- The load-bearing inner side of the right-hand wall beside a robot's luggage deck. A formed plastic skin covers its outside.
- Datum: the deck plate's top face, at the robot's middle line and the drive axle's line.
- Push: 300 N sideways, 325 mm up, 30 mm behind the axle.
- Deck plate: 6 mm aluminium, which can be tapped. From 191 mm out it is cut away for the tyre, 40 mm before and behind the axle. At its highest, the tyre stays 5.8 mm below the plate's top face. A rubber mat covers it up to 189 mm from the middle.
- Skin: its open edge lies 233 mm out at its foot, 4.5 mm up, and leans in 2.5°. It runs from 231 mm ahead to 336 behind and is 343 mm high in front. The top falls 2.5° rearward, and the rear edge rakes 11° forward. The upper rear corner has a radius of 125 mm, the front foot 18 and the other two 10.
- The skin's five M4 points, along and up from its foot: 190 ahead at 60 and 300; behind, 30 at 290, 210 at 240, 270 at 60.
- 50 needed a year.

The push makes this a cantilever: 300 N, 320 mm above the foot, is 96 N m. In 5 mm 5052-H32 with a foot 460 mm long, the bend sees 96,000 / 1,917 mm³ = 50 MPa, about a quarter of yield. The top gives some 8 to 10 mm before the skin helps.

It is one laser-cut sheet with one bend. The face has the skin's outline, so the edges meet, and five 5.5 mm holes for its M4 screws leave room for the formed skin's tolerance. The foot turns inward over the plate and ends 190 mm from the middle, against the mat. Notches at both ends of the bend keep it from tearing. The edges that hands and luggage meet, round the face on both sides and along the foot's top, are broken by 0.4 mm while the sheet is flat: left as the laser cuts them, they could cut a hand or a bag. All others are deburred.

Five M5 screws hold the foot, 203 mm out: two ahead of the axle, at 130 and 85 mm, and three behind it, at 95, 190 and 270. None lies near the tyre's cut-out. Pushed outward, the foot levers over the start of its bend, 19 mm beyond the screws, which pulls each with about 1 kN.

The model, in build123d:

```python
"""Right liner, drawn in its own leaning plane: x runs forward from the axle's line, y up from the skin's foot, z outward from the face that meets the skin.

The origin lies 233 mm out from the robot's middle and 4.5 mm above the deck plate. The heights among the sizes below count from the floor, 220 mm under the plate's top face.
"""

import functools
import math
from build123d import *

WALL = 3  # formed ABS
LEAN = 2.5  # the sides of base, tower and walls lean in; it is also the draft of the tools
SLOPE = math.tan(math.radians(LEAN))
BODY_W = 514
BODY_Z = 185
DECK_Z = 223
TOWER_REAR = -233
SIDE_DEPTH = 22
SIDE_EDGE_R = 7
SIDE_GAP = 1.5
SIDE_TOP, SIDE_REAR, SIDE_FALL, SIDE_RAKE, SIDE_CORNER_R, SIDE_FOOT_R = 566, 336, 2.5, 11, 125, 18
CLEAR = {3: 3.4, 4: 4.5, 5: 5.5, 6: 6.6, 8: 9}  # ISO 273 medium clearance holes
UPPER_TOP = DECK_Z - WALL
WALL_BOSSES = [(-190, 60), (-190, 300), (30, 290), (210, 240), (270, 60)]  # rearward from the axle's line, up from the skin's foot
LINER_FOOT, LINER_TOE, LINER_SCREW_X, LINER_SCREW_Y, LINER_RELIEF = (-170, 290), 190, 203, (-130, -85, 95, 190, 270), (5, 10)
LINER_T = 5
LINER_R = 6.5
LINER_BREAK = 0.4  # the edges that hands and luggage meet are broken


def facing(point, way, across=None):
    """A place whose z axis points along way."""
    return Location(Plane(point, x_dir=across, z_dir=way))


def half_width(z):
    """Half the body's width at height z."""
    return BODY_W / 2 - (z - BODY_Z) * SLOPE


def side_place(hand):
    """The plane in which a wall's skin meets its liner."""
    return Pos(hand * (half_width(DECK_Z) - SIDE_DEPTH), 0, DECK_Z + SIDE_GAP) * Rot(0, -hand * LEAN, 0) * facing((0, 0, 0), (hand, 0, 0), (0, hand, 0))


def bent(points, thickness, radius, plane=Plane.XZ):
    """The section of a bent sheet, from the corners of its middle line."""
    with BuildSketch(plane) as section:
        with BuildLine():
            FilletPolyline(*points, radius=radius + thickness / 2)
        trace(line_width=thickness)
    return section.sketch


def circles(points, diameter, plane=Plane.XY):
    with BuildSketch(plane) as pattern:
        with Locations(*points):
            Circle(diameter / 2)
    return pattern.sketch


def side_outline(inset=0.0):
    """A side wall in its own plane: u runs rearward from the axle's line, v up from the skin's foot."""
    front, high = TOWER_REAR + SIDE_GAP, SIDE_TOP - DECK_Z
    fall, rake = math.tan(math.radians(SIDE_FALL)), math.tan(math.radians(SIDE_RAKE))
    corner_v = (high - (SIDE_REAR - front) * fall) / (1 - rake * fall)
    with BuildSketch() as outline:
        Polygon((front, 0), (SIDE_REAR, 0), (SIDE_REAR - corner_v * rake, corner_v), (front, high), align=None)
        fillet([v for v in outline.vertices() if abs(v.Y - corner_v) < 0.01], SIDE_CORNER_R)
        fillet([v for v in outline.vertices() if abs(v.Y) < 0.01 and v.X < 0], SIDE_FOOT_R)
        fillet([v for v in outline.vertices() if abs(v.Y - high) < 0.01 or abs(v.X - SIDE_REAR) < 0.01], SIDE_EDGE_R + 3)
        if inset:
            offset(amount=-inset)
    return outline.sketch


def liner_line():
    """The liner's middle line through its foot, in the wall's own (up, out)."""
    to_wall = side_place(1).inverse()
    toe = (to_wall * Pos(LINER_TOE, 0, UPPER_TOP + LINER_T / 2)).position
    heel = toe.Y - (-LINER_T / 2 - toe.Z) * SLOPE
    return [(20, -LINER_T / 2), (heel, -LINER_T / 2), (toe.Y, toe.Z)]


def liner_face():
    (front, rear), (relief_w, relief_h) = LINER_FOOT, LINER_RELIEF
    with BuildSketch() as face:
        add(side_outline())
        with Locations(((front + rear) / 2, 0)):
            Rectangle(rear - front + 2 * relief_w, 2 * relief_h, mode=Mode.SUBTRACT)
        add(circles(WALL_BOSSES, CLEAR[5]), mode=Mode.SUBTRACT)
    return face.sketch


@functools.cache
def make_left_liner():
    front, rear = LINER_FOOT
    with BuildPart() as liner:
        extrude(bent(liner_line(), LINER_T, LINER_R, Plane.YZ.offset(front)), amount=rear - front, dir=(1, 0, 0))
        ends = liner.edges().filter_by(Axis.Y).group_by(Axis.Z)[0]  # the break runs on from these, round the bend and along the foot
        toe = liner.edges().filter_by(Axis.X).sort_by(Axis.Z)[1]  # the upper of its two edges
        chamfer([*ends, toe], LINER_BREAK)
        extrude(liner_face(), amount=LINER_T, dir=(0, 0, -1))
        chamfer(liner.edges().filter_by(Axis.Y).group_by(Axis.X)[0], LINER_BREAK)  # from the two front edges it runs on round the outline
        with Locations(*[side_place(1).inverse() * Pos(LINER_SCREW_X, y, UPPER_TOP + LINER_T) for y in LINER_SCREW_Y]):
            Hole(CLEAR[5] / 2, LINER_T + 1)
    return liner.part


with BuildPart() as liner:
    mirror(make_left_liner(), about=Plane.YZ)

result = liner.part
```
